While a circuit breaker's closing spring is charged, a ratchet wheel pulls the camshaft round through a pawl carried on that shaft. Origin: camshaft axis, x outward along the driving tooth's radial face, y the way the tooth pushes.
- Ratchet: ten teeth, root radius 25 mm, tip radius 30, root fillet 2.8.
- Pivot pin: 10 mm, at (25.2, -32.3), with 8.5 mm of width for the pawl.
- Torque: 39 N m at most.
- A return spring's 6 mm post sits in the pawl at (38.0, 1.3).
- Once charged, a fixed 8 mm pin, 58 mm from the axis, must lift the pawl out of mesh.
- As the breaker closes, the shaft runs ahead and the pawl slides over the teeth. A 6 mm stop pin at (10.8, -42.6) must limit its swing to 15 degrees.
- 10,000 operations; 1,500 a year.

The pivot lies behind the tooth, so the pawl is a hook that is pulled, not a strut that is pushed. The tooth bears at a radius of about 29 mm: 39 N m / 29 mm = 1,350 N. That line passes 3.8 mm outside the pivot and so draws the hook into mesh.

- The outline is flat, laser-cut 8 mm thick. The tooth bears on about 2 x 8 mm, or 84 MPa, and slides over it at each closing. So the steel is 16MnCr5, case-hardened, with the hook's face and the bore ground afterwards.
- The hook's corner has a radius of 3 mm, to clear the tooth's 2.8 mm fillet.
- The neck is 12.5 mm wide. It passes 1.5 mm outside the driving tooth's tip, but only 0.3 mm outside the next one's, so its inner edge may stand at most 0.2 mm proud after hardening. Beside the spring post's hole, pull and bending add up to about 85 MPa.
- A tail on the far side of the pivot reaches a radius of 57 mm, 3 mm into the fixed pin's path. Pushed inward, it swings the hook out. Its flank meets the stop pin at 15 degrees.

The part in CadQuery (millimetres):

```python
"""Driving pawl. The ratchet pulls it by its hook, on a line that draws it into mesh. Past dead centre its tail meets the lift pin, and motor and hand crank run free.
Its origin is the camshaft's axis, with x along the tooth's face."""

from math import acos, atan2, cos, degrees, dist, radians, sin, tan
import cadquery as cq


def polar(centre, radius, angle):
    return (centre[0] + radius * cos(radians(angle)), centre[1] + radius * sin(radians(angle)))


def heading(a, b):
    return degrees(atan2(b[1] - a[1], b[0] - a[0]))


def seen_from(origin, point, turn=0):
    """A point in the coordinates of a piece that lies at origin, turned by turn."""
    return polar((0, 0), dist(origin, point), heading(origin, point) - turn)


SIDE_PLAY = 0.2
CAM = (238, 275)
RATCHET_R = 30
RATCHET_ROOT = 25
RATCHET_CORNER = 2.8
FIRST_TOOTH = -23
PAWL_T = 8
PAWL = polar(CAM, 41, -75)
PAWL_EYE = polar(CAM, 38, FIRST_TOOTH + 2)
PAWL_HUB_R = 9
PAWL_TAIL = polar(CAM, 54, heading(CAM, PAWL) - 16)
PAWL_TAIL_R = 3
STUD_JOURNAL = 10
POST_D = 6


def outline(points):
    """A closed wire through corners (u, v) or rounded corners (u, v, radius)."""
    corners, stops = [cq.Vector(p[0], p[1]) for p in points], []
    for k, corner in enumerate(corners):
        radius = points[k][2] if len(points[k]) > 2 else 0
        back, on = (corners[k - 1] - corner).normalized(), (corners[(k + 1) % len(corners)] - corner).normalized()
        if radius:
            half = acos(back.dot(on)) / 2
            stops.append([corner + back * (radius / tan(half)), corner + (back + on).normalized() * (radius / sin(half) - radius), corner + on * (radius / tan(half))])
        else:
            stops.append([corner])
    end = stops[0][0]
    wire = cq.Workplane("XY").moveTo(end.x, end.y)
    for stop in stops:
        if (stop[0] - end).Length > 1e-6:
            wire = wire.lineTo(stop[0].x, stop[0].y)
        if len(stop) == 3:
            wire = wire.threePointArc((stop[1].x, stop[1].y), (stop[2].x, stop[2].y))
        end = stop[-1]
    return wire.close()


def arm(a, ra, b, rb):
    """Two round ends and the tangents between them."""
    way, spread = heading(a, b), degrees(acos((ra - rb) / dist(a, b)))
    return (
        cq.Workplane("XY")
        .moveTo(*polar(a, ra, way + spread))
        .threePointArc(polar(a, -ra, way), polar(a, ra, way - spread))
        .lineTo(*polar(b, rb, way - spread))
        .threePointArc(polar(b, rb, way), polar(b, rb, way + spread))
        .close()
    )


pivot, eye, tail = (seen_from(CAM, p, FIRST_TOOTH) for p in (PAWL, PAWL_EYE, PAWL_TAIL))
hub, nose_w, throat, back = PAWL_HUB_R, 8, RATCHET_R + 1.5, 44
hook = outline([(RATCHET_ROOT, 0, RATCHET_CORNER + SIDE_PLAY), (throat, 0, 1), (throat, -nose_w, 20), polar(pivot, hub, 147), polar(pivot, hub, -22), (back, -nose_w, 20),
                (back, nose_w, 6), (RATCHET_ROOT, nose_w, 3)])

result = (
    hook.extrude(PAWL_T)
    .union(arm(pivot, hub, tail, PAWL_TAIL_R).extrude(PAWL_T))
    .pushPoints([pivot])
    .circle(STUD_JOURNAL / 2)
    .cutThruAll()
    .pushPoints([eye])
    .circle(POST_D / 2)
    .cutThruAll()
)
```
